The connector end of a plasma generator needs a cover that closes three sides of the case and carries the controls. From the panel's outer face (x = 0), the centre line (y) and mid-height (z), it stands between plate floors at z = ±84 mm, in grooves 3 mm wide that follow an outline at y = ±103.5, and joins neighbouring sheets at x = 125 with M3 screws at (y, z) = (±85, ±66). The panel takes a power connector (opening 35 x 82 at y = -60, M4 screws at y = -76 and -44, z = ±51.5), an earth stud at (-60, -51.5), a socket well (mouth 43 x 70 at y = 13.5, M3 studs at y = -0.5 and 27.5, z = ±39.5), a display (15 x 98 at y = 62) and a board on M3 standoffs at y = -8 and 36, z = ±48. Plugs push with 150 N; 400 a year.

One folded sheet gives panel, two walls and two lips without a seam at the connectors. I use 2 mm 5052-H32, which folds without cracking, laser-cut flat and bent four times at one inside radius of 2 mm.

- **Height:** 167.3 mm leaves 0.35 mm at each plate floor, so the cover never holds the plates apart.
- **Lips:** each turns in by 23.5 mm at x = 125 and has two 3.4 mm holes for the M3 screws. They pass the plug force to the neighbouring sheets.
- **Panel:** three windows with rounded corners and four 4.5 mm connector holes are cut in the flat.
- **Studs and standoffs:** holes of 4.2, 4 and 3 mm take self-clinching hardware, fitted before powder coating. The well's four stud holes are centred 4.5 mm from the window's edge, 1.1 mm less than the 5.6 mm that flush M3 studs need, so a free edge can bulge. I therefore have these studs pressed in with a close-fitting steel block in the window, which backs the edge and keeps it straight. The block is 43 x 70 mm with 3.5 mm corners and no thicker than the sheet, so that the press bears on the studs alone. One such block serves every cover.

The strip between well and display is 19.5 mm wide. The panel's stiffness under 150 N is still to be tested.

The part in CadQuery (millimetres):

```python
"""Control cover. The panel's outer face lies at x = 13, so x here is 13 more than in the brief."""

import cadquery as cq

BOTH = (-1, 1)
CLEAR = {2: 2.4, 3: 3.4, 4: 4.5, 5: 5.5}
CLINCH_HOLE, STUD_HOLE, SMALL_STUD_HOLE = 4.2, 4, 3  # for self-clinching M3 nuts and standoffs, M4 studs and M3 studs
WIDTH = 184
MID = WIDTH / 2
FLOOR = 8
INSIDE = MID - FLOOR
SHEET, BEND_R, COVER_H = 2, 2, 2 * INSIDE - 0.7
PANEL_X = 13
STEP_X = 138
CONTROL_Y = 103.5
LIP_Y, SEAM_Y, SEAM_Z = 80, 85, 66  # lips and their screws
INLET_Y, INLET_CUT = -60, (35, 82)  # heavy-duty housing, size 16B
INLET_HOLES = [(s * 16, t * 51.5) for s in BOTH for t in BOTH]
INLET_SCREWS = [(INLET_Y + y, z) for y, z in INLET_HOLES]
PANEL_STUD = (INLET_Y, INLET_HOLES[0][1])  # under the housing's flange
DISPLAY_Y = 62
DISPLAY_CUT = (15, 98)
WELL_Y = 13.5
WELL_CUT = (43, 70)
WELL_R = 3.5
WELL_STUDS = [(WELL_Y + s * 14, t * 39.5) for s in BOTH for t in BOTH]  # flush under the paint; a block fills the window while they are pressed in
PANEL_WINDOWS = [(INLET_Y, INLET_CUT, 2), (WELL_Y, WELL_CUT, WELL_R), (DISPLAY_Y, DISPLAY_CUT, 1)]
CONTROL_POSTS = [(y, s * 48) for y in (-8, 36) for s in BOTH]
PANEL_HOLES = [(INLET_SCREWS, CLEAR[4]), (CONTROL_POSTS, CLINCH_HOLE),
               ([PANEL_STUD], STUD_HOLE), (WELL_STUDS, SMALL_STUD_HOLE)]


def make_cover():
    """Folded sheet with a screwed lip at each end."""
    depth, width = STEP_X - PANEL_X, 2 * CONTROL_Y
    middle = cq.Workplane("XY", origin=((PANEL_X + STEP_X) / 2, 0, 0))
    outside = middle.box(depth, width, COVER_H).edges("|Z").fillet(BEND_R + SHEET)
    inside = middle.box(depth - 2 * SHEET, width - 2 * SHEET, COVER_H).edges("|Z").fillet(BEND_R)
    opening = cq.Workplane("XY", origin=(STEP_X, 0, 0)).box(2 * SHEET, 2 * LIP_Y, COVER_H)
    screws = (
        cq.Workplane("YZ", origin=(STEP_X - SHEET, 0, 0))
        .rarray(2 * SEAM_Y, 2 * SEAM_Z, 2, 2)
        .circle(CLEAR[3] / 2)
        .extrude(SHEET)
    )
    return outside.cut(inside).cut(opening).cut(screws)


cover = make_cover()
panel = cq.Workplane("YZ", origin=(PANEL_X, 0, 0))
for y, size, r in PANEL_WINDOWS:
    cover = cover.cut(panel.center(y, 0).rect(*size).extrude(SHEET).edges("|X").fillet(r))
for points, d in PANEL_HOLES:
    cover = cover.cut(panel.pushPoints(points).circle(d / 2).extrude(SHEET))

result = cover
```
